This body makes the electromagnet that holds a portable drilling machine to plate. It must pull 17 kN through 0.2 mm of paint, outdoors and in coolant, within a foot of 125 x 250 mm. Measure from the sole (z 0), its front edge (y 0) and the centreline.

Two coils of equal polarity, on bobbins 72.4 mm in the bore, 98.5 outside and 35 high, stand at y 55 and 165, 3 mm above the sole, cast in resin. While the motor runs, each gives 1,360 ampere-turns. Their leads rise through a 12 mm bush at y 110. The frame stands on top at z 56; its M8 bolts, at x ±20.5, y 69 and x ±40, y 211.5, reach in 13 mm. A 6 x 6 x 25 mm reed sensor lies at x -13, y 130, z 53. A 15 mm buffer stands at y 56, z 48.2, on an M4 stud. We need 2,000 a year.

The pull depends on the flux that crosses the sole, so no part of its path may be much narrower than the rest. Two 72 mm poles give 8,140 mm². As both have the same polarity, the flux returns through the rim, which in a body of 110 x 220 mm has about 8,300. At 1.62 T, which mild steel can carry, these faces pull 1.62² x 0.01645 / (2 x 1.257e-6) = 17,200 N. The flux crosses the paint twice, which takes 2 x 0.0002 x 1.62 / 1.257e-6 = 520 of a coil's 1,360 ampere-turns and leaves 840 for the steel. The yoke is 18 mm thick: π x 72 x 18 = 4,070 mm², one pole's section, less the sensor's slot.

The body is milled from S235 bar. Its pockets, 100 mm across and 38 deep, leave 0.75 mm round the bobbins for resin.

The M8 threads are 15 mm deep and their drillings 18.75, which would break through the yoke. They stand over the front pole and in the rear corners, where the steel is solid. The sole is ground and stays unpainted, as any gap costs pull.

CAD program (OpenSCAD, mm):

```openscad
// Magnet body.

$fn = 180;

eps = 0.01;
SIDES = [1, -1];
PITCH = [[3, 0.5], [4, 0.7], [5, 0.8], [6, 1], [8, 1.25], [10, 1.5]];  // ISO 261 coarse
MAGNET_W = 110;
MAGNET_L = 220;
MAGNET_H = 56;
MAGNET_CORNER = 2;
MAGNET_EDGE = 0.5;
POLE_Y = [MAGNET_L / 4, 3 * MAGNET_L / 4];
// pole, yoke and rim have the same section, and hold about 21 kN on thick plate, 17 over 0.2 of paint, while the motor runs
POLE_D = 72;
POCKET_D = 100;
POCKET_H = 38;
LEAD_SLOT = 17;
LEAD_BUSH = [10, 12, 18, 16];
SENSOR_AT = [-13, 130];
SENSOR_D = 6;
SENSOR_SLOT = 60;
FOOT_BOLTS = [for (p = [[20.5, 69], [40, 211.5]], s = SIDES) [s * p[0], p[1]]];
FOOT_THREAD = 15;
FEED_Y = 73;
FEED_MODULE = 1.5;
FEED_TEETH = 14;
FEED_SHIFT = 0.3;
FEED_DOWN = -94;
RACK_W = 15;
RACK_Z = 152.2;
RACK_Y = FEED_Y - FEED_MODULE * (FEED_TEETH / 2 + FEED_SHIFT - 1) - RACK_W;
BUFFER_H = 15;
BUFFER_STUD = 10;
BUFFER_POCKET = 19;
BUFFER_GIVE = 5;  // the rack lands on the buffer at a height of 63, and squeezes it for the last of the 255 stroke
BUFFER_AT = [0, RACK_Y + RACK_W / 2, RACK_Z + FEED_DOWN + BUFFER_GIVE - BUFFER_H];


// A blind thread down from a point, its tap drill three pitches deeper.
module tapped(d, at, depth) {
    pitch = lookup(d, PITCH);
    drill = depth + 3 * pitch;
    translate(at) {
        translate([0, 0, -depth]) cylinder(d = d, h = depth + eps);
        translate([0, 0, -drill]) cylinder(d = d - pitch, h = drill + eps);
    }
}

module outline() {
    translate([0, MAGNET_L / 2])
        offset(r = MAGNET_CORNER)
            square([MAGNET_W - 2 * MAGNET_CORNER, MAGNET_L - 2 * MAGNET_CORNER], center = true);
}

module block() {
    hull() {
        linear_extrude(MAGNET_H - MAGNET_EDGE) outline();
        linear_extrude(MAGNET_H) offset(delta = -MAGNET_EDGE) outline();
    }
}

// Two rings round the poles, and the slot for the leads between them.
module coil_pockets() {
    for (y = POLE_Y)
        translate([0, y])
            difference() {
                circle(d = POCKET_D);
                circle(d = POLE_D);
            }
    translate([0, MAGNET_L / 2])
        square([LEAD_SLOT, MAGNET_L / 2 - POCKET_D + 4], center = true);
}

module sensor_slot() {
    d = SENSOR_D + 0.2;
    hull()
        for (s = SIDES)
            translate([SENSOR_AT[0], SENSOR_AT[1] + s * (SENSOR_SLOT - d) / 2])
                circle(d = d);
}

difference() {
    block();
    translate([0, 0, -eps]) linear_extrude(POCKET_H + eps) coil_pockets();
    translate([0, MAGNET_L / 2, -eps]) cylinder(d = LEAD_BUSH[1], h = MAGNET_H + 2 * eps);
    translate([0, 0, MAGNET_H - SENSOR_D]) linear_extrude(SENSOR_D + eps) sensor_slot();
    for (p = FOOT_BOLTS)
        tapped(8, [p[0], p[1], MAGNET_H], FOOT_THREAD);
    translate(BUFFER_AT) cylinder(d = BUFFER_POCKET, h = BUFFER_H);
    tapped(4, BUFFER_AT, BUFFER_STUD + 2);
}
```
